The terminal box of a conveyor motor is open at the top, and this part closes it against dust, oil mist and fingers. An electrician takes it off to connect the supply.

The box's rim is 75.5 mm square with 4 mm corner radii. It has four M3 threads on a 65 mm square about its centre. On the rim lies a soft rubber gasket, 1.5 mm thick and 3.5 mm wide along the sides, with round openings at the threads, 6.4 mm across. It seals when squeezed to 1.2 mm and must not be crushed further. Inside, a capacitor ends 1.2 mm below the rim.

The box is earthed, and any exposed metal here must be earthed through it. There is 26 mm of height above the rim. The motor works at up to 40 °C in any position. Yearly quantity: 6,000.

I die-cast the lid in A380 and powder-coat it, with no machining. Holes and bosses therefore come from the die, with 2.5° of draft.

Four bosses, 6 mm across and 1.2 mm high, pass through the gasket's openings and land on the rim. However hard the screws are turned, the rubber stays at 1.2 mm.

The coating insulates, so contact at the bosses cannot be trusted for earth. Toothed washers under the screw heads bite through it, and the screws lead to the earthed box.

The plate is 2.5 mm thick at the edge. Its middle is raised by 1.5 mm and hollowed by 1 mm underneath, which stiffens it and keeps the wall at 3 mm. The hollow starts 4.5 mm from the edge, so the whole width of the gasket has a flat face. It also leaves 3.4 mm above most of the capacitor.

The raised field stops short of the corners, where the screw heads sit on the lower plate. Four grooves, 1.2 mm deep, cross the field and leave 1.8 mm under them.

The model, in CadQuery:

```python
"""Box lid. z runs upward from the flat face on the gasket, which lies 1.2 mm above the box's rim."""

from math import radians, tan
import cadquery as cq

CORE_DRAFT = 2.5
CLEAR = {3: 3.4, 4: 4.5, 5: 5.5}
BOX_W = 75.5
BOX_R = 4
SQUEEZED = 1.2
LID_BOSS = 6
LID_SCREWS = [(x, y) for x in (-32.5, 32.5) for y in (-32.5, 32.5)]
LID_T, LID_FIELD, LID_GROOVES = 2.5, 1.5, (-21.5, -15, 15, 21.5)


def slope(angle):
    return tan(radians(angle))


def drafted(d, tip, root, angle=CORE_DRAFT):
    """A cast boss or core pin, d across at its tip."""
    profile = [(0, tip), (d / 2, tip), (d / 2 + abs(tip - root) * slope(angle), root), (0, root)]
    return cq.Workplane("XZ").polyline(profile).close().revolve(360, (0, 0, 0), (0, 1, 0))


def at_screws(part):
    return cq.Workplane("XY").pushPoints(LID_SCREWS).eachpoint(lambda loc: part.val().moved(loc))


def box_room(wall, pad):
    return (
        cq.Sketch()
        .rect(BOX_W - 2 * wall, BOX_W - 2 * wall)
        .rarray(BOX_W, BOX_W, 2, 2)
        .rect(2 * pad, 2 * pad, mode="s")
        .reset()
        .vertices()
        .fillet(3)
        .reset()
    )


outline = cq.Sketch().rect(BOX_W, BOX_W).vertices().fillet(BOX_R).reset()
lid = cq.Workplane("XY").placeSketch(outline).extrude(LID_T, taper=3)

field = (
    cq.Workplane("XY", origin=(0, 0, LID_T))
    .placeSketch(box_room(1, 9.5))
    .extrude(LID_FIELD, taper=15)
)
lid = (
    lid.union(field)
    .copyWorkplane(cq.Workplane("XY", origin=(0, 0, LID_T + LID_FIELD)))
    .pushPoints([(0, y) for y in LID_GROOVES])
    .rect(BOX_W, 3)
    .cutBlind(-1.2, taper=20)
)

lid = lid.cut(cq.Workplane("XY").placeSketch(box_room(4.5, 13)).extrude(1, taper=15))

lid = lid.union(at_screws(drafted(LID_BOSS, -SQUEEZED, 0)))
lid = lid.cut(at_screws(drafted(CLEAR[3], LID_T, -SQUEEZED)))

result = lid
```
